Please design the body of a single-use autosampler vial, 20 million a year. Heights are from the plane it stands on.

- Tray: holes 12.0 to 12.5 mm across.
- Rim: at 32 mm. A 1 mm septum seals on it.
- Cap: right-hand round thread, 9.2 mm across, 1.5 mm pitch, 0.5 mm deep, seated after 1.5 turns. Keep at least 6 mm from rim to shoulder.
- Insert: 5.7 mm across, dropped in up to 0.5 mm off centre.
- Needle: its tip stops at 2 mm, on the axis.

It holds 1.5 mL with 0.2 mL of air below the neck, and shows the level at 0.5, 1.0 and 1.5 mL. Samples are in water, alcohols or acetonitrile and must stay pure. It is autoclaved open at 121 °C. The cap can put 500 N mm into the neck and a thumb 100 N onto the rim. No grinding after forming.

Purity, a visible level and the autoclave point to clear borosilicate 3.3. I form it from drawn tube on a rotary glass lathe, which leaves no seam across the rim to grind off.

The tube is 11.6 mm with a 0.8 mm wall. It drops freely into a 12.0 mm hole and holds 1.8 mL below the neck. The bore is 6.0 mm, which passes the insert and leaves a 1.1 mm neck wall. Torsion there is 500 × 4.1 / 317 = 6.5 MPa.

A 0.5 mm radius opens the mouth to 7.0 mm, so an insert 0.65 mm off centre still enters. A 0.4 mm flat remains for the septum, which also beds over the rounded edges.

The thread is a rolled bead of two turns that fades into the neck at both ends. The base is hollow by 0.2 mm, so the vial stands on a ring. Fill lines are fired enamel, 0.02 mm proud, because grooves would score the wall. The rounded heel bends under the thumb's push and needs a press test.

The part in build123d (millimetres):

```python
"""Vial."""

import math
from build123d import *

HEIGHT, BODY_D = 32, 11.6
WALL = 0.8  # tube and floor
HEEL_R = 1.4
PUNT_D, PUNT = 8, 0.2  # hollow inside the ring that the vial stands on
SHOULDER_Z, SHOULDER_ANGLE = 22.7, 45
SHOULDER_R, THROAT_R = 2.8, 1.8
THREAD_D, PITCH, THREAD_DEPTH = 9.2, 1.5, 0.5
THREAD_Z, TURNS = 26.7, 2  # the bead starts on +x at this height
BEAD_W, FLANK_ANGLE, CREST_R = 1.3, 60, 0.35  # section of the bead, its foot sunk in the neck
RUN_OUT_R, RUN_OUT_ANGLE = 3, 70  # both ends of the bead curl into the neck
BORE_D = 6  # takes a 5.7 insert
MOUTH_R, LIP_R = 0.5, 0.2  # lead-in and fire-polished lip; the septum seals on the flat land and beds over both
ENAMEL = 0.02  # thickness
PATCH_START, PATCH_ARC = 107, 135  # degrees from the bead's start; white enamel patch to write on, printed from the lowest line to the highest and not modelled here
LINE_Z, LINE_STEP, LINE_COUNT = 7.1, 6.3, 3
LINE_W, LINE_ARC = 0.5, 20  # the lines run out from both edges of the patch
BODY_R, MAJOR_R, BORE_R = BODY_D / 2, THREAD_D / 2, BORE_D / 2
NECK_R, ROOM_R = MAJOR_R - THREAD_DEPTH, BODY_R - WALL
APEX_R = MAJOR_R - CREST_R + CREST_R / math.cos(math.radians(FLANK_ANGLE))
THREAD_RISE = TURNS * PITCH
SLOPE = math.tan(math.radians(SHOULDER_ANGLE))
ROOM_Z = SHOULDER_Z - WALL * math.tan(math.radians(90 - SHOULDER_ANGLE) / 2)
LINE_HEIGHTS = [LINE_Z + i * LINE_STEP for i in range(LINE_COUNT)]
LINE_STARTS = (PATCH_START - LINE_ARC, PATCH_START + PATCH_ARC)
OUTSIDE = [
    (BODY_R, 0, HEEL_R),
    (BODY_R, SHOULDER_Z, SHOULDER_R),
    (NECK_R, SHOULDER_Z + (BODY_R - NECK_R) * SLOPE, THROAT_R),
    (NECK_R, HEIGHT, LIP_R),
]
INSIDE = [
    (ROOM_R, WALL, WALL),
    (ROOM_R, ROOM_Z, SHOULDER_R - WALL),
    (BORE_R, ROOM_Z + (ROOM_R - BORE_R) * SLOPE, THROAT_R + WALL),
    (BORE_R, HEIGHT, MOUTH_R),
]

with BuildPart() as vial:
    # Floor, wall, shoulder and neck
    with BuildSketch(Plane.XZ) as section:
        with BuildLine():
            under = TangentArc((0, PUNT), (PUNT_D / 2, 0), tangent=(1, 0))
            floor = TangentArc((0, WALL + PUNT), (PUNT_D / 2, WALL), tangent=(1, 0))
            Polyline(under @ 1, *[(r, z) for r, z, _ in OUTSIDE + INSIDE[::-1]], floor @ 1)
            Line(under @ 0, floor @ 0)
        make_face()
        for r, z, radius in OUTSIDE + INSIDE:
            fillet(section.vertices().sort_by_distance((r, z, 0))[0], radius)
    revolve()

    # Thread bead and its run-outs
    with BuildSketch(Plane.XZ) as bead:
        with Locations((APEX_R, THREAD_Z)):
            Triangle(a=BEAD_W, B=FLANK_ANGLE, C=FLANK_ANGLE, align=(Align.CENTER, Align.MAX), rotation=-90)
        fillet(bead.vertices().sort_by(Axis.X)[-1], CREST_R)
    with BuildLine():
        Helix(PITCH, THREAD_RISE, NECK_R, center=(0, 0, THREAD_Z))
    sweep(is_frenet=True)
    for rise, way in ((0, -1), (THREAD_RISE, 1)):
        revolve(Pos(Z=rise) * bead.sketch.face(), Axis((MAJOR_R - RUN_OUT_R, 0, 0), (0, 0, way)), RUN_OUT_ANGLE)

    # Fill lines, proud of the wall by the enamel's thickness
    for angle in LINE_STARTS:
        with BuildSketch(Plane.XZ.rotated((0, 0, angle))):
            with Locations([(BODY_R, z) for z in LINE_HEIGHTS]):
                Rectangle(2 * ENAMEL, LINE_W)
        revolve(revolution_arc=LINE_ARC)

result = vial.part
```
